When our 1.36 kg combat robot is thrown onto its tail and rolls over, the rear edge of its lid must not hit the floor. Design the tab that takes that contact.

It mounts on the sloping outer face of the rear wall. From the wall's middle, with x to the left and s up the slope, the lid's edge lies at s 26.8. Two 2.3 mm screw holes are ready at x 3 and 17, s 14.5. The bumper below is 6.35 mm thick and has a notch from x −4.2 to 24.2 that starts at s 8.3.

The robot must also drive upside down. The floor then crosses the wall's plane at s 29.5 and drops 29° from the wall's normal, going outward. Keep 2 mm off it. Expect the robot's full weight with shock, on plywood with grit. Three are needed each year.

The tab has two demands that pull against each other: reach out beyond the bumper, yet stay under the upside-down floor. Its top therefore starts at the lid's edge and falls 30° from the wall's normal, almost parallel to that floor. The gap is about 2.3 mm at the wall and a little more at the tip.

Polyethylene slides on plywood and takes shocks without cracking. A strip is ripped to the bevel on the saw, then routed round the nose.

The foot is 28 mm wide and 4.5 mm thick, and fills the notch with 0.2 mm of play each side. Above the screws a wedge-shaped nose reaches 14 mm from the wall. It narrows toward its tip, so both countersunk heads stay open to a driver, and the load runs back into the full width of the foot.

The part in CadQuery (millimetres):

```python
"""Rear skid. A tab behind the deck. It falls rearward, so that upside down it clears the floor by 2 mm and more. Lies on the rear wall's outer face with z = 0, its outside at -z; x runs to the left and y up the slope, from the wall's middle."""

import math
import cadquery as cq


def cos(degrees):
    return math.cos(math.radians(degrees))


def tan(degrees):
    return math.tan(math.radians(degrees))


PLASTIC_CLEAR = 3.2
PLASTIC_SINK = 6.1
INNER = 57.5
DECK = 24
BELLY = -28
COVER_T = 2.4
TOP = DECK - COVER_T  # the lid's seat
MIDDLE = (TOP + BELLY) / 2
REAR_LEAN = 15
REAR_T = 10
TAIL_X, TAIL_W, TAIL_H, TAIL_FALL = 10, 28, 14, 15  # its top falls rearward by so many degrees
TAIL_T, TAIL_FOOT, TAIL_NOSE = 4.5, 10, (2, 18)  # its foot and the end of its nose, across and up the wall
TAIL_SCREWS = [(TAIL_X + i * 7, 14.5) for i in (-1, 1)]
TAIL_TOP = (DECK - MIDDLE) / cos(REAR_LEAN) - REAR_T / 2 * tan(REAR_LEAN)  # along the rear wall: the deck's edge

TAIL_BEVEL = tan(REAR_LEAN + TAIL_FALL)
TAIL_SECTION = [(TAIL_TOP, 0), (TAIL_FOOT, 0), (TAIL_FOOT, -TAIL_H), (TAIL_TOP - TAIL_H * TAIL_BEVEL, -TAIL_H)]


def tail_nose():
    """What stands out from the rear skid's foot."""
    half = [TAIL_NOSE, (TAIL_W / 2, TAIL_TOP - TAIL_T * TAIL_BEVEL), (TAIL_W / 2, TAIL_TOP)]
    corners = [(TAIL_X + i * x, s) for i in (1, -1) for x, s in half[::i]]
    return (
        cq.Workplane("XY")
        .polyline(corners)
        .close()
        .extrude(-TAIL_H)
        .edges("|Z")
        .edges("<Y")
        .fillet(3)
    )


section = cq.Workplane("YZ").polyline(TAIL_SECTION).close().extrude(INNER, both=True)

skid = (
    cq.Workplane("XY")
    .box(TAIL_W, TAIL_TOP - TAIL_FOOT, TAIL_T, centered=(True, False, False))
    .translate((TAIL_X, TAIL_FOOT, -TAIL_T))
    .union(tail_nose())
    .intersect(section)
)

# countersunk from the outside; y is reversed on a plane that faces -z
outside = cq.Plane(origin=(0, 0, -TAIL_T), xDir=(1, 0, 0), normal=(0, 0, -1))
skid = (
    skid.copyWorkplane(cq.Workplane(outside))
    .pushPoints([(x, -y) for x, y in TAIL_SCREWS])
    .cskHole(PLASTIC_CLEAR, PLASTIC_SINK, 90)
)

result = skid
```
